This part carries the two limbs of a small crossbow on a robot's dart launcher, sharing their load with a plate 54 mm above it, and one is needed a year. From the centreline and the front end of the 80 mm wide bed it lies on, M5 screws hold it at ±10 mm, 9 mm back, and, together with an end block 72 mm wide that stands on it from 80 to 38 mm back, at ±30 mm, 49 mm back. Each limb's pocket is fixed by 3.5 mm tapping screws at ±103.5 mm, 35 mm ahead, and ±60 mm, 88 mm ahead; at full draw the nearer screw pushes inward with about 150 N and the farther outward with 100 N.

All the loads lie in one plane, so a flat plate is enough. It is laser-cut from 3 mm 6061, about 229 mm across and 185 mm long, and no bend is needed. At the worst screw the bearing pressure is 150 / (3 × 3.5) = 14 MPa.

The outline follows the forces: two peaks run out to the pockets' front screws, shoulders reach their rear screws, and a 74 mm tongue runs back under the whole end block. Between the screws the plate is cut to a lattice to save mass, with five windows a side and a 28 mm spine left along the middle. Corners are rounded, 4 mm outside and 2 mm in the windows.

The part in build123d (millimetres):

```python
"""Lower riser. x counts from the bed's centreline and y runs forward, with the bed's front end at y = 330; the plate lies on the bed at z = 0."""

from build123d import *

CLEAR = {2.2: 2.4, 2.5: 2.9, 2.9: 3.3, 3: 3.4, 3.5: 3.9, 4: 4.5, 5: 5.5}  # clearance hole by screw size
PROFILE = 20
FLIGHT_SCREWS_U = (335, 380)
GUIDE_X = 30
SLIDER_U = 78
SLIDER_L = 92
BUFFER_T = 3
LATCH_U = 89
LATCH_PLAY = 2
CATCH_AHEAD = 25
STRING_AHEAD = 15
STRING_W = 293
STRING_D = 1.6
RISER_T = 3
RISER_OUTLINE = [(15, 398), (38, 409), (58, 438), (80, 408), (116, 359), (100, 346), (37, 326)]
RISER_WINDOWS = [[(44, 396), (57, 409), (70, 396)], [(30, 372), (42, 388), (57, 386), (55, 378)], [(67, 378), (67, 387), (80, 388), (92, 370)],
                 [(40, 361), (61, 371), (84, 364), (90, 353), (44, 339)], [(14, 340), (14, 384), (23, 384), (23, 368), (33, 358), (33, 340)]]
RISER_BED_SCREWS = [(-PROFILE / 2, 321), (PROFILE / 2, 321)]
FULCRUM, LIMB_ROOT_ANGLE, LIMB_SET = (115, 362), 23, 9
LIMB_T = 2
LIMB_BEND_R = 10
AXLE_AT = 125
HANGER = 10
POCKET_SCREWS = [(7, 9.5), (73, 28.5)]
CAM_T = 6
CAM_H = 15.5
CAM_GROOVE_D = 67
LIMB_W = STRING_W + (CAM_T - CAM_H) / 2
LIMB_ROOT = Pos(*FULCRUM, LIMB_W) * Rot(0, 0, LIMB_ROOT_ANGLE) * Plane(origin=(LIMB_T, 0, 0), x_dir=(0, 0, -1), z_dir=(-1, 0, 0)).location
LIMB_BEND = Pos(0, 0, LIMB_T + LIMB_BEND_R) * Rot(LIMB_SET, 0, 0) * Pos(0, 0, -LIMB_T - LIMB_BEND_R)
AXLE = (LIMB_ROOT * LIMB_BEND * Pos(0, AXLE_AT, LIMB_T + HANGER / 2)).position
STRING_R = (CAM_GROOVE_D + STRING_D) / 2
STRING_U = round(AXLE.Y - STRING_R)
CATCH_U = STRING_U - STRING_AHEAD
DRAW_OUT = CATCH_U + LATCH_PLAY - LATCH_U - CATCH_AHEAD
END_U = SLIDER_U + SLIDER_L + DRAW_OUT + BUFFER_T
END_L = 20
END_FOOT_L = 22
END_SCREW_X = 30
END_FOOT_SCREWS = [(s * GUIDE_X, END_U + END_L + END_FOOT_L / 2) for s in (-1, 1)]
END_TOP_SCREWS = [(s * END_SCREW_X, END_U + END_L / 2) for s in (-1, 1)]


def outline(points, r=0):
    with BuildSketch() as sketch:
        area = sum(a[0] * b[1] - a[1] * b[0] for a, b in zip(points, [*points[1:], points[0]]))
        Polygon(*(points if area > 0 else points[::-1]), align=None)
        if r:
            fillet(sketch.vertices(), r)
    return sketch.sketch


POCKET = Pos(*FULCRUM) * Rot(0, 0, 90 + LIMB_ROOT_ANGLE)
RISER_POCKET_SCREWS = [(s * p.X, p.Y) for p in ((POCKET * Pos(*q)).position for q in POCKET_SCREWS) for s in (-1, 1)]


def riser_face(upper):
    """The bow's M-shaped lattice, with a tongue back to the end block."""
    side = RISER_OUTLINE + [(RISER_OUTLINE[-1][0], END_U)]
    with BuildSketch() as face:
        add(outline(side + [(-x, u) for x, u in side[::-1]], 4))
        for window in RISER_WINDOWS + ([[(8, END_U + 24), (8, 322), (29, 322), (29, END_U + 24)]] if upper else []):
            for s in (-1, 1):
                add(outline([(s * x, u) for x, u in window], 2), mode=Mode.SUBTRACT)
        with Locations(*RISER_POCKET_SCREWS, *(END_TOP_SCREWS if upper else [])):
            Circle(CLEAR[3.5] / 2, mode=Mode.SUBTRACT)
        with Locations(*([(0, u) for u in FLIGHT_SCREWS_U] if upper else RISER_BED_SCREWS + END_FOOT_SCREWS)):
            Circle(CLEAR[5] / 2, mode=Mode.SUBTRACT)
    return face.sketch


upper = False

with BuildPart() as riser:
    extrude(riser_face(upper), amount=RISER_T)

result = riser.part
```
